This part closes the motor end of a robot joint and carries the rear bearing (16 x 8 x 5 mm) of a shaft with a 55 g rotor, in a dry laboratory; ten are needed a year. Measured backward from the motor case's rear face, the case offers a 66.06 mm bore, a 78 mm outside and four M3 threads on a 72 mm circle at 30, 150, 210 and 330°, with the windings ending 2.5 mm inside. A cap with a 64 mm recess seats 5.5 mm behind that face, and a 63 mm circuit board with parts on both sides sits 8.5 mm behind it, on M2 screws 28.2 mm from the axis at 0, 140 and 220°, while three 0.9 mm motor cores in a 5.5 mm grommet pass through 27 mm from the axis at 180°.

The bearing has to run true to the motor's bore, so I turn the part from aluminium bar. The 66 mm register and the bearing seat both open to the front and are cut in one clamping.

The register is only 1.5 mm long, which leaves 1 mm to the windings. The seat is 0.01 mm under the bearing's size for a light press, and a 2 mm lip stops the bearing from behind.

The rear boss is 63.9 mm across and centres the cap. Inside it I mill a pocket 3 mm deep, so the board's underside parts have room. Three posts stay standing for the board. They run into the rim, which is 1.25 mm thick, and their M2 threads go on into the 7 mm web below. The pocket's inside corners have a 2.2 mm radius, so a 4 mm cutter can make them.

The model, in build123d:

```python
"""Large end shield. z = 0 lies 68.5 mm in front of the motor case's rear face, and z falls toward the back."""

import cmath
import math
from types import SimpleNamespace as Size
from build123d import *

SHIELD_FRONT = -67
CASE_BACK = -68.5
BAND_BACK = -74
BOARD_SEAT = -77
CAP_ANGLES = (30, 150, 210, 330)
BALL_OD = 16
BALL_W = 5
BALL_OUTER = 13.4
POST_ANGLES = (0, 140, 220)
POST_R = 2.6
LEAD_HOLE = 5.5
BOARD_THREAD = 5.5
PRESS = 0.01
LARGE = Size(name="Large", hub=53, hub_pcd=40, hub_hollow=30, hub_slot=6, dowel_r=12, m=3, link_m=4, nose=70, flange=80, nose_pcd=68.5, scallops=24,
             case=76, tail=78, band=78, cap=78, cap_pcd=72, room=64, ring=(50, 61), gear=58, gear_bore=52, gear_pcd=44, sun=10.4,
             stator=66, rotor=42, collar=88, collar_back=-66, tube_at=-40,
             grams=dict(stator=125, rotor=55, ring=32, gear=120, carrier=105, sun=5), rated=18, peak=36)
PITCH = {2: 0.4, 2.5: 0.45, 3: 0.5, 4: 0.7, 5: 0.8, 6: 1}
CLEAR = {2: 2.2, 2.5: 2.9, 3: 3.4, 4: 4.5, 5: 5.5, 6: 6.6}
CUT = Mode.SUBTRACT


def polar(r, angle):
    return r * math.cos(math.radians(angle)), r * math.sin(math.radians(angle))


def xy(point):
    return point.real, point.imag


def drum(d, a, b, mode=Mode.ADD):
    """A cylinder from z = a to b at each current location."""
    with Locations((0, 0, (a + b) / 2)):
        Cylinder(d / 2, abs(b - a), mode=mode)


def hole(d, a, b):
    drum(d, a, b, CUT)


def drill_depth(m, depth):
    return depth + 3 * PITCH[m]


def tapped(m, face, depth, way=-1):
    """A blind thread that starts at z = face, with its tapping hole."""
    hole(m, face, face + way * depth)
    hole(m - PITCH[m], face, face + way * drill_depth(m, depth))


def outline(*points):
    with BuildSketch() as s:
        with BuildLine():
            Polyline(*points, close=True)
        make_face()
    return s.sketch


def link(a, ra, b, rb):
    """Two circles and the web between their tangents."""
    way = (b - a) / abs(b - a)
    lean = math.acos((ra - rb) / abs(b - a))
    left, right = way * cmath.rect(1, lean), way * cmath.rect(1, -lean)
    with BuildSketch() as s:
        with BuildLine():
            ThreePointArc(xy(a + ra * left), xy(a - ra * way), xy(a + ra * right))
            Line(xy(a + ra * right), xy(b + rb * right))
            ThreePointArc(xy(b + rb * right), xy(b + rb * way), xy(b + rb * left))
            Line(xy(b + rb * left), xy(a + ra * left))
        make_face()
    return s.sketch


def layer(sketch, z0, z1, mode=Mode.ADD):
    extrude(Pos(0, 0, min(z0, z1)) * sketch, amount=abs(z1 - z0), dir=(0, 0, 1), mode=mode)


def chamfered(profile):
    """A turned profile, (diameter, z) or (diameter, z, chamfer), as corners (radius, z)."""
    corners, out = [complex(p[0] / 2, p[1]) for p in profile], []
    for k, (p, here) in enumerate(zip(profile, corners)):
        sides = (corners[k - 1], corners[(k + 1) % len(corners)])
        out += [xy(here + (other - here) / abs(other - here) * p[2]) for other in sides] if len(p) > 2 else [xy(here)]
    return out


def turned(profile, mode=Mode.ADD):
    revolve(Plane.XZ * outline(*chamfered(profile)), Axis.Z, mode=mode)


def cap_screws(s, turn=0):
    return [polar(s.cap_pcd / 2, angle + turn) for angle in CAP_ANGLES]


def board_screws(s):
    return [polar(s.room / 2 - 3.8, angle) for angle in POST_ANGLES]


def lead_hole(s):
    return -(s.stator / 2 - 6), 0


def shield_profile(s):
    seat, boss = SHIELD_FRONT - BALL_W, s.room - 0.1
    return [(BALL_OD - PRESS, SHIELD_FRONT, 0.3), (s.stator, SHIELD_FRONT, 0.4), (s.stator, CASE_BACK), (s.band, CASE_BACK, 0.3), (s.band, BAND_BACK, 0.3), (boss, BAND_BACK),
            (boss, BOARD_SEAT, 0.3), (BALL_OUTER, BOARD_SEAT), (BALL_OUTER, seat), (BALL_OD - PRESS, seat)]


def shield_pocket(s):
    """The room under the driver board, between its three posts."""
    with BuildSketch() as room:
        Circle(s.room / 2 - 1.3)
        for x, y in board_screws(s):
            add(link(complex(x, y), POST_R, complex(x, y) * 1.5, POST_R), mode=CUT)
        offset(amount=-2.2)
        offset(amount=2.2)
    return room.sketch


s = LARGE

with BuildPart() as p:
    turned(shield_profile(s))
    layer(shield_pocket(s), BOARD_SEAT, BAND_BACK, CUT)
    with Locations(*board_screws(s)):
        tapped(2, BOARD_SEAT, BOARD_THREAD, 1)
    with Locations(*cap_screws(s)):
        hole(CLEAR[s.m], CASE_BACK, BAND_BACK)
    with Locations(lead_hole(s)):
        hole(LEAD_HOLE, SHIELD_FRONT, BAND_BACK)

result = p.part
```
